- A skid that carries the rear of a pipe robot, and also holds an inflatable ring hose in place at one point.
- Datum: x along the robot from the middle of the holder, y outward from its axis.
- Two round plates, 55 mm across and 3 mm thick, have their outer faces at x = ±17.5. Each has a slot 3.4 mm wide, from y = 21.3 to 24.2.
- The hose passes between the plates at right angles to x. Its section is about 24 mm along x and 19 mm along y, centred on y = 24.2. It should be pinched lightly here, so that the lengths on either side bulge separately.
- Pipe wall at y = 50, wet, with joints to slide over in both directions.
- Load: the robot's whole weight, 5 N, and knocks.
- It must come off without tools that reach inside.
- 15 a year.

Skid, hose clip and snap fastener all lie in one plane, so one flat piece does all three. It is laser-cut from 3 mm acetal, which slides on wet pipe and springs enough to snap in.

The top is an arc of 36 mm radius. It peaks at y = 46, 4 mm short of the wall, and falls to 32 at the ends, 57 mm apart, so a pipe joint meets a slope from either direction.

Each leg ends in a catch that enters its slot by 1.5 mm, with a sloping lead-in. The catch has 0.2 mm of play at each end. Shoulders lie 0.1 mm above the plates' rims, so weight goes into the rims and not into the catches.

Under the arch two spurs slope toward each other, with their tips 9 mm apart. They follow the hose's oval and press into it by a few tenths of a millimetre. Each ear has a window that leaves a 3 mm rim outside and a 3.5 mm leg inside.

CAD program (FreeCAD, mm):

```python
"""Guard hoop."""

import math
import FreeCAD as App
import Part
from FreeCAD import Vector

SHEET = 3
SQUEEZE = 0.1
PLATE_D = 55
REAR_HUB = 29
REAR_HALF = REAR_HUB / 2 + SHEET
HOOP_R, HOOP_ARC, ARCH_R, ARCH_FOOT = 46, 36, 42.3, 32
HOOK_TIP, HOOK_LEG, CATCH = (21.5, 24), 3.5, 1.5
SPUR_TIP, SPUR_HEEL = (4.5, 33.3), (11.7, 28.4)
EAR, EAR_RIM, EAR_WINDOW_R, EAR_STEP = 11, 3, (24.5, 29.5, 30.5, 36.5), 1.7


def catch(face, tip):
    """A hook's tip, with its lead-in; it springs into a slot in that face."""
    return [(face, tip[0]), (face - CATCH, tip[0] + 1.2 * CATCH), (face - CATCH, tip[1]), (face, tip[1])]


def hoop_height(x):
    return HOOP_R - HOOP_ARC + math.sqrt(HOOP_ARC**2 - x**2)


def hook_outline(half, end):
    """An arch over the ring with two spurs that pinch it; x runs along the robot, y outward."""
    foot = (half - 2, ARCH_FOOT)
    points = [(end, hoop_height(end)), (end, HOOK_TIP[0]), *catch(half, HOOK_TIP), (half, PLATE_D / 2 + SQUEEZE), (half - SHEET, PLATE_D / 2 + SQUEEZE), SPUR_HEEL, SPUR_TIP, foot]
    right = [Vector(x, y, 0) for x, y in points]
    left = [Vector(-x, y, 0) for x, y in points[::-1]]
    hoop_arc = Part.Arc(left[-1], Vector(0, HOOP_R, 0), right[0]).toShape()
    arch = Part.Arc(right[-1], Vector(0, ARCH_R, 0), left[0]).toShape()
    return Part.Face(Part.Wire([hoop_arc, *Part.makePolygon(right).Edges, arch, *Part.makePolygon(left).Edges]))


def extrude_both(face):
    return face.translated(Vector(0, 0, -SHEET / 2)).extrude(Vector(0, 0, SHEET))


leg, rim = REAR_HALF + HOOK_LEG, REAR_HALF + EAR - EAR_RIM
low, step, knee, peak = EAR_WINDOW_R
window = [(leg, low), (rim, low), (rim, knee), (leg - EAR_STEP, peak), (leg - EAR_STEP, step + 1), (leg, step)]
hoop = extrude_both(hook_outline(REAR_HALF, REAR_HALF + EAR))
for points in (window, [(-x, y) for x, y in window[::-1]]):
    corners = [Vector(x, y, 0) for x, y in points]
    hoop = hoop.cut(extrude_both(Part.Face(Part.makePolygon(corners + corners[:1]))))

result = hoop
Part.show(result)
```
